The vertical slide of a router runs on two rails with two guide blocks each. The slide plate ends below the upper blocks, so on each rail a link must join both blocks to the plate.

Heights are from the centre of the lower block:

- Blocks at 0 and +191 mm, each with four M8 threads, 40 x 40 mm apart and 10 mm deep.
- Slide plate in front, with its top edge at +140 mm. Its M8 screws come from the front, in fours, 40 x 40 mm apart, centred at -100 and +91 mm, and reach 19 mm past its back face.
- A rubber buffer with an M6 stud stands upright on the link, its foot at +224 mm.
- Load: up to 2.1 kN front to back at the upper block, 2.6 kN at the lower.
- It is lifted with the slide, so weight counts.
- 80 a year.

The link is a straight bar that must be flat on both sides. I saw it from 6061 flat, face both sides, and drill and tap it. Aluminium keeps it to about 1.6 kg.

It is 70 mm wide, to cover the 40 mm hole pattern with 15 mm beyond, and 360 mm long, from -136 to +224 mm. The buffer screws into its top end.

The 25 mm thickness serves both sets of screws. The blocks' screws are sunk 9 mm, so that the slide plate lies flat over them; 16 mm stays under their heads. The plate's screws find 19 mm of thread, over twice their diameter.

The upper block stands clear of the plate, so the bar bends there. At the plate's top screws, 80 mm below that block's centre, 2100 x 80 / 5625 = 30 MPa, well within 6061-T6.

The part in FreeCAD (millimetres):

```python
"""Block bar. Joins two Z blocks to the slide, and carries an upper buffer.
y is up, from the slide plate's lower edge, 333 below the lower block's centre; z = 0 is the face that lies on the plate."""

import FreeCAD as App
import Part
from FreeCAD import Vector

Y = Vector(0, 1, 0)
Z = Vector(0, 0, 1)


def grid(xs, ys):
    return [(x, y) for x in xs for y in ys]


def pair(half, middle=0):
    return [middle - half, middle + half]


CLEAR = {4: 4.5, 5: 5.5, 6: 6.6, 8: 9, 10: 11, 12: 13.5}  # clearance holes
SINK = {5: (10, 6), 6: (11, 7), 8: (15, 9)}  # counterbores: diameter, depth
GUIDE_HOLES = grid(pair(20), pair(20))
SADDLE_Z = 1140
SADDLE_H = 700
SADDLE_TOP = SADDLE_Z + SADDLE_H
Z_RANGE = (-320, 60)  # the slide's travel, down and up from where it is drawn
Z_GUIDES = (1531, 1722)
PAD_L = 25
SLIDE_Z = 1198
SLIDE_SCREW_Z = (1431, 1622)
BLOCK_BAR, BLOCK_BAR_Z = (70, 25), (1395, SADDLE_TOP - Z_RANGE[1] - PAD_L)  # two bars behind the slide carry its blocks, the upper ones above its top edge


def block(xs, ys, zs):
    """A block from face to face."""
    return Part.makeBox(xs[1] - xs[0], ys[1] - ys[0], zs[1] - zs[0], Vector(xs[0], ys[0], zs[0]))


def holes(points, out, d, depth):
    """Holes in a face which looks along out; a tapped hole has its thread's diameter."""
    return [Part.makeCylinder(d / 2, depth, Vector(*p), out * -1) for p in points]


def counterbores(points, out, m, depth):
    return holes(points, out, CLEAR[m], depth) + holes(points, out, *SINK[m])


BAR_SUNK, BAR_TAPS = [[(u, z + v) for z in heights for u, v in GUIDE_HOLES] for heights in (Z_GUIDES, SLIDE_SCREW_Z)]


def on_slide(points, z):
    return [(x, height - SLIDE_Z, z) for x, height in points]


wide, thick = BLOCK_BAR
bar = block(pair(wide / 2), [z - SLIDE_Z for z in BLOCK_BAR_Z], (-thick, 0))
bar = bar.cut(counterbores(on_slide(BAR_SUNK, 0), Z, 8, thick))
bar = bar.cut(holes(on_slide(BAR_TAPS, 0), Z, 8, thick))
bar = bar.cut(holes([(0, BLOCK_BAR_Z[1] - SLIDE_Z, -thick / 2)], Y, 6, 16))

result = bar
Part.show(result)
```
